Motors, battery and controller of a pool robot must stay dry at 3 m depth, and this is the lower part of their container, 50,000 a year; its cover meets it at z 113 on a rubber ring 2 mm wide and 2.6 high. With x sideways, y rearward and z up from the floor midway between the axles, it houses two 37 mm gear motors (faces at x ±82, 6 mm shafts at y 156.8, z 89.8, 7 mm behind the gearboxes' own axes, leaving through 16 x 7 mm seals), an upright pump motor of 45 x 75 mm at y 84 with its end boss at z 65, and a battery of 94 x 68 x 36 mm centred at y 146, underside at z 32.4. Two M12 cable glands sit at x ±71, y 112, chassis posts with 3.5 mm screws end at (±104, 193, 92) and (±17.5, 100, 34), and wheel housings begin at x ±117.

Every joint can leak, so the box is one moulding, open only at the top, with four holes below that: two shafts and two glands.

Its plan is a T, with the gear motors in the bar and the pump in the stem. The floor steps down to z 31 only under the battery, which leaves space beneath the motors. Walls are 3.5 mm. At 3 m the battery's floor, 100 x 71 mm, sees about 0.44 × 0.03 × (71 / 3.5)² = 5 MPa, easy for PC-ABS.

A groove 2 mm deep squeezes the ring by 0.6 mm. The flange is 13.5 mm wide, so all sixteen cover screws stand outside the ring.

Ribs bored to 37 mm cradle the gearboxes, and three guides keep the pump upright until the cover takes it. The mould needs one slide at each end, for the seals' bosses.

CAD program (CadQuery, mm):

```python
"""Motor box."""

import math
import cadquery as cq

BOX_WALL = 3.5
DRAFT = 0.7
PUMP_Y = 84
AXLE_Y = 147.5
WHEEL_R = 55
PINION_T = 18
WHEEL_T = 54
MOTOR_ANGLE = 75
BOX = [(83, 188, 8), (-83, 188, 8), (-83, 100, 8), (-27, 100, 15), (-27, 57, 20), (27, 57, 20), (27, 100, 15), (83, 100, 8)]
FLANGE_Z = 113
FLANGE_W = 13.5
SHELF_Z = 68
STEM_Z = 60
SUMP_Z = 31
MOTOR_FACE = 82
MOTOR_OFFSET = 7
GEARBOX_R = 18.5
SEAL_X = 88.3
CLAMP_X, CLAMP_SPAN, CLAMP_Z, POST_X = 73, 24.8, 86, 61
PUMP_R = 22.5
PUMP_L = 75
PUMP_FACE = 143
MOTOR_PAD, MOTOR_SQUEEZE = (16, 14, 3), 0.7  # each motor is pressed into its seat by a rubber pad, with some 100 N
PUMP_SEAT = PUMP_FACE - PUMP_L - 3 - MOTOR_PAD[2] + MOTOR_SQUEEZE
BATTERY = (94, 68, 36)
BATTERY_Y = 146
BRACKET_Z = 77
GASKET_LINE = 3
GROOVE = (3.2, 2)
FLOOR_GLAND = (71, 112)
GLAND_WALL = 2
BOX_SCREWS = [(s * x, y, z) for s in (1, -1) for x, y, z in ((104, 193, 92), (17.5, 100, 34))]
FLANGE_SCREWS = [(s * x, y) for s in (1, -1) for x, y in ((22, 197.5), (64, 197.5), (92.5, 180), (92.5, 136), (87.5, 95.5), (62, 90.5), (36, 72), (15, 48.5))]
BRACKET_SCREWS = [(55, 116), (-55, 116)]
TINY, SMALL, LARGE = 2.2, 2.9, 3.5  # thread-forming screws
PILOT = {TINY: 1.8, SMALL: 2.3, LARGE: 2.8}
BOSS = {TINY: 5, SMALL: 6, LARGE: 7.2}


def tan(degrees):
    return math.tan(math.radians(degrees))


def polar(r, degrees, centre=(0, 0)):
    return centre[0] + r * math.cos(math.radians(degrees)), centre[1] + r * math.sin(math.radians(degrees))


def bearing(a, b):
    return math.degrees(math.atan2(b[1] - a[1], b[0] - a[0]))


REAR_AXLE = (AXLE_Y, WHEEL_R)
MOTOR_AXIS = polar((PINION_T + WHEEL_T) / 2, MOTOR_ANGLE, REAR_AXLE)
GEARBOX_Y, MOTOR_Z = MOTOR_AXIS[0] - MOTOR_OFFSET, MOTOR_AXIS[1]


def rect(x0, x1, y0, y1, r=0):
    return [(x0, y0, r), (x1, y0, r), (x1, y1, r), (x0, y1, r)]


def outline(points, z, grow=0):
    """A closed wire at z through square corners (x, y) or (x, y, radius), anticlockwise, grown outward all round."""
    path = cq.Workplane("XY", origin=(0, 0, z))
    for i, here in enumerate(points):
        at = cq.Vector(*here[:2])
        a = (at - cq.Vector(*points[i - 1][:2])).normalized()
        b = (cq.Vector(*points[(i + 1) % len(points)][:2]) - at).normalized()
        at = at + cq.Vector(a.y + b.y, -a.x - b.x) * grow
        r = here[2] + grow * a.cross(b).z if any(here[2:]) else 0
        start = at - a * r
        path = path.lineTo(start.x, start.y) if i else path.moveTo(start.x, start.y)
        if r:
            middle, end = at + (b - a) * (r * (1 - math.sqrt(0.5))), at + b * r
            path = path.threePointArc((middle.x, middle.y), (end.x, end.y))
    return path.close()


def prism(points, z0, z1, grow=0, draft=DRAFT):
    """An outline at z0, drawn to z1; it narrows on the way by the draft, or widens if that is negative."""
    if draft < 0:
        return prism(points, z1, z0, grow - abs(z1 - z0) * tan(draft), -draft)
    return outline(points, z0, grow).extrude(z1 - z0, taper=draft).val()


def peg(at, d, z0, z1, draft=0, on="XY"):
    """A round pin or hole of diameter d at z0, which narrows toward z1 by the draft."""
    plane, high = cq.Plane.named(on), abs(z1 - z0)
    base, along = plane.toWorldCoords((at[0], at[1], z0)), plane.zDir * (1 if z1 > z0 else -1)
    if draft:
        return cq.Solid.makeCone(d / 2, d / 2 - high * tan(draft), high, base, along)
    return cq.Solid.makeCylinder(d / 2, high, base, along)


def pilot(at, screw, mouth, end):
    return peg(at, PILOT[screw], mouth, end, 0.6)


def boss(at, screw, tip, root):
    """A hollow screw boss that widens from its tip to its root."""
    return peg(at, BOSS[screw], tip, root, -DRAFT).cut(pilot(at, screw, tip, root))


def both_sides(shape):
    return [shape, shape.mirror("YZ")]


def join(shapes):
    return cq.Workplane("XY").add(shapes).combine()


CLAMP_SCREWS = [(s * CLAMP_X, GEARBOX_Y + k * CLAMP_SPAN) for s in (1, -1) for k in (1, -1)]
GLAND_HOLES = [(s * FLOOR_GLAND[0], FLOOR_GLAND[1]) for s in (1, -1)]


def box_room(depth=0):
    stem = [(26, 125), (-26, 125), (-26, 58, 19), (26, 58, 19)]
    parts = [
        prism(BOX, FLANGE_Z, SHELF_Z - depth, depth, 0.6),
        prism(stem, SHELF_Z, STEM_Z - depth, depth, 0.6),
        prism(rect(-50, 50, 111, 182, 2), SHELF_Z, SUMP_Z - depth, depth, 0.6),
    ]
    return join(parts).cut(peg((0, PUMP_Y), 23 - 2 * depth, PUMP_SEAT - depth, STEM_Z - 6, -3))


def tie(at, to, z0, z1, thick=1.6):
    """A rib in plan from one point to another, thinner toward z1."""
    rib = prism(rect(0, math.dist(at, to), -thick / 2, thick / 2), z0, z1, draft=0.5)
    return rib.moved(cq.Location((*at, 0), (0, 0, 1), bearing(at, to)))


def to_box_wall(at):
    """The nearest point to a screw on the box outline, grown by 1.2."""
    half, low, r = (83, 100, 8) if at[1] > 90 else (27, 57, 20)
    core = max(r - half, min(half - r, at[0])), max(low + r, min(188 - r, at[1]))
    return polar(r + 1.2, bearing(core, at), core)


def gasket_ring(width, z0, z1):
    return prism(BOX, z0, z1, GASKET_LINE + width / 2, 0).cut(prism(BOX, z0, z1, GASKET_LINE - width / 2, 0))


under = FLANGE_Z - BOX_WALL

# they stand the pump motor upright until the cover takes it
guides = (
    join([
        *both_sides(prism(rect(18, 34, PUMP_Y + 9, PUMP_Y + 11), STEM_Z - 1, 100, draft=0.5)),
        prism(rect(-1, 1, 54, PUMP_Y - 20), STEM_Z - 1, 100, draft=0.5),
    ])
    .intersect(box_room(1))
    .cut(peg((0, PUMP_Y), 2 * PUMP_R + 0.3, STEM_Z - 2, 101, -0.5))
    .cut(peg((0, PUMP_Y), 2 * PUMP_R, 96, 101, -20))
)

posts = []
for x in (POST_X, CLAMP_X):
    posts += both_sides(prism(rect(x - 0.8, x + 0.8, GEARBOX_Y - CLAMP_SPAN + 2, GEARBOX_Y + CLAMP_SPAN - 2), CLAMP_Z, SHELF_Z - 1, draft=-0.5))
fittings = both_sides(prism(rect(MOTOR_FACE - 0.03, MOTOR_FACE + 2, GEARBOX_Y - 14, GEARBOX_Y + 17), SHELF_Z - 1, MOTOR_Z + 14, draft=0.55))
fittings += [boss(at, SMALL, CLAMP_Z, SHELF_Z) for at in CLAMP_SCREWS] + [boss(at, SMALL, BRACKET_Z, SHELF_Z) for at in BRACKET_SCREWS]
for y in (BATTERY_Y - 20, BATTERY_Y + 20):
    fittings += both_sides(prism(rect(BATTERY[0] / 2 + 0.2, 51, y - 1.1, y + 1.1), SUMP_Z - 1, STEM_Z, draft=0.5))
fittings += [prism(rect(x - 1.1, x + 1.1, BATTERY_Y + BATTERY[1] / 2 + 0.1, 183), SUMP_Z - 1, STEM_Z, draft=0.5) for x in (-30, 30)]
inside = join(posts).cut(peg((GEARBOX_Y, MOTOR_Z), 2 * GEARBOX_R, -90, 90, on="YZ")).union(join(fittings))

shell = [prism(BOX, FLANGE_Z, under, FLANGE_W, 0)]
shell += both_sides(prism(rect(84, BOX_SCREWS[0][0] + 5, 186, 200, 5), FLANGE_Z, under, draft=0))
shell += [tie(at, to_box_wall(at), under, under - 9) for at in FLANGE_SCREWS]
shell += [tie(at[:2], to_box_wall(at[:2]), under, at[2] + 3, 2) for at in BOX_SCREWS[::2]]
shell += [prism(rect(x - 1, x + 1, *span), under, SHELF_Z - BOX_WALL, draft=0.5) for x in (-64, -43, 43, 64) for span in ((189, 194.5), (93.5, 99))]
shell += [tie(at[:2], (at[0], 110), STEM_Z - BOX_WALL, at[2] + 3, 2) for at in BOX_SCREWS[1::2]]
shell += [peg(at, BOSS[SMALL], under - 9, under, -DRAFT) for at in FLANGE_SCREWS]
shell += [peg(at, BOSS[LARGE], at[2], top, -DRAFT) for at, top in zip(BOX_SCREWS, (under, STEM_Z - BOX_WALL) * 2)]
shell += both_sides(peg(MOTOR_AXIS, 20.8, MOTOR_FACE + 2, SEAL_X + 8, 1, "YZ"))

holes = [pilot(at, SMALL, FLANGE_Z, under - 9) for at in FLANGE_SCREWS]
holes += [pilot(at, LARGE, at[2], top) for at, top in zip(BOX_SCREWS, (FLANGE_Z, STEM_Z - BOX_WALL) * 2)]
for d, x0, x1, lead in ((12.2, MOTOR_FACE - 1, SEAL_X, 0), (15.95, SEAL_X, SEAL_X + 8, 0), (16.7, SEAL_X + 8, SEAL_X + 7, 20)):
    holes += both_sides(peg(MOTOR_AXIS, d, x0, x1, lead, "YZ"))
holes += [peg(at, d, SHELF_Z - 4, top) for at in GLAND_HOLES for d, top in ((12.3, SHELF_Z + 1), (19, SHELF_Z - GLAND_WALL))]

result = (
    box_room(BOX_WALL)
    .union(join(shell))
    .cut(box_room())
    .union(inside)
    .union(guides)
    .cut(join(holes))
    .cut(gasket_ring(GROOVE[0], FLANGE_Z - GROOVE[1], FLANGE_Z))
)
```
